Four spring isolators stand between two steel plates and carry a floating deck. This part joins an isolator's head to the upper plate. Heights are measured down from that plate's underside, on the isolator's axis.

- Upper plate: 20 mm thick, with an M24 x 1.5 thread right through.
- Isolator: its flat head lies at 20 mm, with a spigot 19.8 mm across and 2 mm high and an M8 thread in its middle.
- Its spring case, 76 mm across, reaches from 20 to 94 mm and must be covered all round.
- The lower plate lies at 126 mm.
- An isolator must be exchangeable with both plates in place. Its spindle runs in to shorten it; then it leaves sideways together with this part.
- Load: 2.3 kN downward.
- Clean room; no loose rust.
- Quantity: 100 a year.

Everything here is round about one axis, so the cup is turned from S235 bar in two chuckings and nickel plated against rust.

Its shoulder, 70 mm across, bears on the upper plate and takes the load at under 1 MPa. The M24 stud only holds it there. I keep the stud 10 mm long, because the cup must drop by that much to come free.

Below the shoulder the cup widens to 100 mm. Its 6 mm wall covers the spring case down to its lower edge, with 6 mm of air round it. A seat 20 mm across and 2.5 mm deep centres the isolator's spigot.

The M8 screw goes in from above, through the stud. Its head sits in a 15 mm bore 18 mm deep, below the stud's end, so cup and isolator go in as one unit.

CAD program (OpenSCAD, mm):

```openscad
// Isolator cup, stud up. z = 0 is the upper plate's underside and z points up,
// so a height of 20 mm in the brief is z = -20 here.

$fn = 192;

CLEAR = 9;          // M8
COUNTERBORE = 15;   // M8
DECK_GAP = 126;
ISOLATOR_H = 106;
CUP_D = 100;
CUP_H = 83;
CUP_WALL = 6;
CUP_NECK = 11;
CUP_NECK_D = 70;
PILOT_D = 20;
PILOT_SEAT = 2.5;
CUP_M = 24;
CUP_STUD = 10;
CUP_SEAT = -8;
JACK_NECK = 21.6;
JACK_RELIEF = 3;

r = CUP_D / 2;
neck = CUP_NECK_D / 2;
m = CUP_M / 2;
relief = JACK_NECK / 2;
rim = -CUP_NECK - CUP_H;
roof = ISOLATOR_H - DECK_GAP;
eps = 0.01;

// A round hole about z, from z = bottom to z = top.
module hole(d, bottom, top) {
    translate([0, 0, bottom])
        cylinder(d = d, h = top - bottom);
}

difference() {
    rotate_extrude()
        polygon([
            [0, CUP_STUD], [m - 1, CUP_STUD], [m, CUP_STUD - 1],
            [m, JACK_RELIEF], [relief, JACK_RELIEF], [relief, 0],
            [neck, 0], [neck, -CUP_NECK], [r, -CUP_NECK], [r, rim],
            [r - CUP_WALL, rim], [r - CUP_WALL, roof], [0, roof]
        ]);

    hole(PILOT_D, roof - eps, roof + PILOT_SEAT);

    // Clearance hole, counterbored from the top of the stud.
    hole(CLEAR, roof - 2 * eps, CUP_STUD + eps);
    hole(COUNTERBORE, CUP_SEAT, CUP_STUD + 2 * eps);
}
```
